A mains supply box for a welding carriage has a base with a floor and two end walls. Its top and both long sides are still open.

Datum: the middle of the base's underside; y along the box, z up.

- Base: 132.2 mm wide; end walls at y ±98, 106.1 mm high. Side lips 22 mm high hold M4 nuts at y ±70, z 14.
- A mains filter is mounted inside the minus x side, by M4 screws from outside at y -80 and -20, z 86.
- An earth stud, M4, is needed on the plus x side at y 0, z 70.
- The carrying handle has M6 threads in its ends, 172 mm apart along y, on top.
- Load: the box weighs 2.8 kg; doubled for jerks, 55 N.
- About 15 W of heat inside. Grinding dust must stay out, so no vents.
- 150 a year.

One inverted U closes all three open sides with two bends. I cut it from 1.5 mm DC01 steel, because it carries the handle and must conduct to earth. After tumbling it is powder coated, except for a masked spot of 12 mm inside, round the earth stud's hole: the stud's washer and nut must bear on bare metal, because the coat insulates.

Inside it is 133 mm wide, 0.4 mm a side over the base, which leaves room for the coats. The top is at z 108, just over the end walls. The sides end at z 1, so the box never stands on the cover's edges. They overlap the lips by 21 mm, which keeps most dust out without a seal.

All holes are cut flat: four of 4.5 mm for the cover screws, two for the filter, one for the earth stud, and two of 6.6 mm for the handle at y ±86. Each handle screw pulls 27.5 N in the middle of the top's 133 mm span, which bends a 60 mm strip of it by about 0.4 mm.

Top and sides have about 0.07 m² of surface. At 8 W/m²K, 15 W warms them by some 27 K, so vents aren't needed.

The part in build123d (millimetres):

```python
"""Supply cover, drawn from the middle of its top's outside: z = 0 here is z 108 from the base's underside."""

from build123d import *

X, Y, Z = Vector(1, 0, 0), Vector(0, 1, 0), Vector(0, 0, 1)
CUT = Mode.SUBTRACT
CLEAR = {2.5: 2.9, 3: 3.4, 4: 4.5, 5: 5.5, 6: 6.6, 8: 9}  # ISO 273 medium
SUPPLY_W = 136
SUPPLY_L = 196
SUPPLY_H = 108
SUPPLY_T = 1.5
SUPPLY_HANDLE_SPAN = 172
COVER_SCREWS, FILTER_SCREWS = [(-70, 14), (70, 14)], [(-80, 86), (-20, 86)]
COVER_EARTH = (0, 70)


def about(width, middle=0):
    return middle - width / 2, middle + width / 2


def facing(point, way, turn=0):
    """A place whose z axis points that way; its x axis is y where z lies along x, and x where z lies along y or z."""
    way = Vector(way).normalized()
    side = Y if abs(way.X) > 0.5 else X
    return Plane(point, side - way * side.dot(way), way).location * Rot(0, 0, turn)


def outline(corners):
    """A face through corners (u, v) or (u, v, radius)."""
    with BuildSketch() as sketch:
        with BuildLine():
            Polyline([c[:2] for c in corners], close=True)
        make_face()
        for u, v, radius in (c for c in corners if len(c) == 3 and c[2]):
            fillet(sketch.vertices().sort_by_distance((u, v, 0))[0], radius)
    return sketch.face()


def prism(corners, along, span, mode=Mode.ADD):
    """Extrudes an outline along X (corners in y, z), Y (x, z) or Z (x, y)."""
    plane = Plane.YZ if along == X else Plane.XZ if along == Y else Plane.XY
    extrude(Pos(along * span[0]) * plane.location * outline(corners), span[1] - span[0], dir=along, mode=mode)


def boss(diameter, points, way, length, mode=Mode.ADD):
    with Locations([facing(p, way) for p in points]):
        Cylinder(diameter / 2, length, align=(Align.CENTER, Align.CENTER, Align.MIN), mode=mode)


def holes(diameter, points, way, depth):
    boss(diameter, points, way, depth, CUT)


def channel(width, height, thickness):
    """Section of a sheet bent to a U with an inside radius of one thickness; a negative height hangs its legs down."""
    out, inner, floor = width / 2, width / 2 - thickness, thickness if height > 0 else -thickness
    return [(-out, height), (-out, 0, 2 * thickness), (out, 0, 2 * thickness), (out, height), (inner, height), (inner, floor, thickness), (-inner, floor, thickness), (-inner, height)]


COVER_H = SUPPLY_H - 1

with BuildPart() as cover:
    prism(channel(SUPPLY_W, -COVER_H, SUPPLY_T), Y, about(SUPPLY_L))
    holes(CLEAR[4], [(-SUPPLY_W / 2, y, z - SUPPLY_H) for y, z in COVER_SCREWS], X, SUPPLY_W)
    holes(CLEAR[4], [(-SUPPLY_W / 2, y, z - SUPPLY_H) for y, z in FILTER_SCREWS], X, SUPPLY_T)
    holes(CLEAR[6], [(0, y, 0) for y in about(SUPPLY_HANDLE_SPAN)], -Z, SUPPLY_T)
    holes(CLEAR[4], [(SUPPLY_W / 2, COVER_EARTH[0], COVER_EARTH[1] - SUPPLY_H)], -X, SUPPLY_T)

result = cover.part
```
